Owners take the battery out of this toy quadcopter after every flight, so its belly needs a door that opens with a finger and no tool.

Datum: the body's centre, z = 0 at the belly's outer face and up into the body, x toward the tail. The opening is 47.5 mm long, from x -23.6 to 23.9, and 32 mm wide. Open-topped cradles for hinge pins, 2.6 mm wide and 35.2 mm apart at their ends, have their axis at x -21, z 1.8. The battery tray, fitted after the door, closes the cradles from above with tabs down to z 3.1, and its ribs stop the door's inner face at z 1.3. At the tail the skin is a ledge 1.1 mm thick, with 1 mm of free depth behind its edge.

The 14 g cell lies on the door, its underside at z 1.3. Behind it there is room for a catch from x 19.2, 15 mm wide and up to z 10.2. In a landing at 20 g the cell presses down with 2.7 N. The door should open to about 110°. 100,000 a year.

A separate catch or spring would be one more piece to fit and lose, so plate, hinge pins and latch are one moulding. ABS is stiff enough for a 1.3 mm plate and springy enough for the latch.

The plate is 31.6 mm wide, with 0.2 mm of gap at its sides and tail. Pins of 2.4 mm, 34.8 mm over their ends, drop into the cradles from inside.

The latch is a U standing 9.9 mm high, 12 mm wide and 1.3 mm thick. Both legs of the U bend, which spreads the strain over about twice the length of a single tongue in the same height. Its barb hooks 0.6 mm over the ledge, and a ramp lets the door snap shut. A tab 1.2 mm below the belly takes the finger. I estimate 5 N to open it, still to be tested. The cell's weight pulls the barb straight down onto the ledge, so a landing does not push the latch open.

CAD program (FreeCAD, mm):

```python
"""Battery door. Here z = 0 lies 10 mm above the belly's outer face."""

import math
import FreeCAD as App
import Part
from FreeCAD import Vector

WALL = 1.1
DRAFT = 1
FIT = 0.1  # play of a located moulding, a side
BELLY = -10
BAY_TAIL = 23.9
BAY_W = 32
HINGE_X = -21
HINGE_Z = -8.2
HINGE_D = 2.4
DOOR_T = 1.3
DOOR_GAP = 0.2
KNUCKLE_W = 4  # at each side the hinge edge is full round for this width; there the open door stops against the opening's nose edge
LATCH_X = 19.5
LATCH_W = 12
LATCH_H = 9.9
LATCH_T = 1.3
LATCH_GAP = 1.1
BARB = 0.6
LATCH_TAB = 1.2


def arc(*points):
    """An arc through three (x, z) points."""
    return Part.Arc(*[Vector(x, 0, z) for x, z in points]).toShape()


def lines(*points):
    """The edges of an open polyline through (x, z) points."""
    return Part.makePolygon([Vector(x, 0, z) for x, z in points]).Edges


def prism(edges, half):
    """A closed profile in the XZ plane, extruded by half to each side."""
    face = Part.Face(Part.Wire(edges))
    face.translate(Vector(0, -half, 0))
    return face.extrude(Vector(0, 2 * half, 0))


def rect(length, width, z):
    x, y = length / 2, width / 2
    return Part.makePolygon([Vector(-x, -y, z), Vector(x, -y, z), Vector(x, y, z), Vector(-x, y, z), Vector(-x, -y, z)])


def rib(length, width, root, tip, draft=0.5):
    """A drafted block on z, length along x at its root."""
    lean = 2 * abs(tip - root) * math.tan(math.radians(draft))
    return Part.makeLoft([rect(length, width, root), rect(length - lean, width - lean, tip)], True, True)


LATCH_OUT = LATCH_X + 2 * LATCH_T + LATCH_GAP
LATCH_BEND = BELLY + LATCH_H - LATCH_T - LATCH_GAP / 2


def u_latch():
    """A U-spring with a ramped barb and a finger tab; its legs and sides lean for draft."""
    inner, outer, catch, lean = LATCH_X + LATCH_T, LATCH_OUT - LATCH_T, BELLY + WALL + FIT, 0.1
    middle = (inner + outer) / 2
    edges = lines((inner, LATCH_BEND), (inner - lean, BELLY), (LATCH_X - lean, BELLY), (LATCH_X, LATCH_BEND))
    edges.append(arc((LATCH_X, LATCH_BEND), (middle, LATCH_BEND + LATCH_GAP / 2 + LATCH_T), (LATCH_OUT, LATCH_BEND)))
    edges += lines((LATCH_OUT, LATCH_BEND), (LATCH_OUT + lean, catch + 3.4), (BAY_TAIL + BARB, catch + 0.4), (BAY_TAIL + BARB, catch), (LATCH_OUT + 2 * lean, catch),
                   (LATCH_OUT + lean, BELLY - LATCH_TAB), (outer + lean, BELLY - LATCH_TAB), (outer, LATCH_BEND))
    edges.append(arc((outer, LATCH_BEND), (middle, LATCH_BEND + LATCH_GAP / 2), (inner, LATCH_BEND)))
    sides = rib(12, LATCH_W, catch, 0, DRAFT).fuse(rib(12, LATCH_W, catch, BELLY - 2, DRAFT))
    sides.translate(Vector(LATCH_X, 0, 0))
    return prism(edges, LATCH_W).common(sides)


knuckle, top, half = HINGE_Z - BELLY, BELLY + DOOR_T, BAY_W / 2 - DOOR_GAP

# the plate, with its hinge edge full round
edges = [arc((HINGE_X, BELLY), (HINGE_X - knuckle, HINGE_Z), (HINGE_X + knuckle, HINGE_Z))]
edges += lines((HINGE_X + knuckle, HINGE_Z), (HINGE_X + knuckle, top), (BAY_TAIL - DOOR_GAP, top), (BAY_TAIL - DOOR_GAP, BELLY), (HINGE_X, BELLY))
door = prism(edges, half)

# between the knuckles the hinge edge is only half round
above = HINGE_Z + 2 * knuckle
relief = lines((HINGE_X - 2 * knuckle, HINGE_Z), (HINGE_X + 1.4, HINGE_Z), (HINGE_X + knuckle, top), (HINGE_X + knuckle, above),
               (HINGE_X - 2 * knuckle, above), (HINGE_X - 2 * knuckle, HINGE_Z))
door = door.cut(prism(relief, half - KNUCKLE_W))

# room for the latch
slot_w = LATCH_W + 2.4
door = door.cut(Part.makeBox(4, slot_w, 2 * DOOR_T, Vector(LATCH_X + LATCH_T / 2, -slot_w / 2, BELLY)))

# hinge pin
pin_l = BAY_W + 2.8
pin = Part.makeCylinder(HINGE_D / 2, pin_l, Vector(HINGE_X, -pin_l / 2, HINGE_Z), Vector(0, 1, 0))
door = door.fuse(pin).fuse(u_latch())

result = door.removeSplitter()
Part.show(result)
```
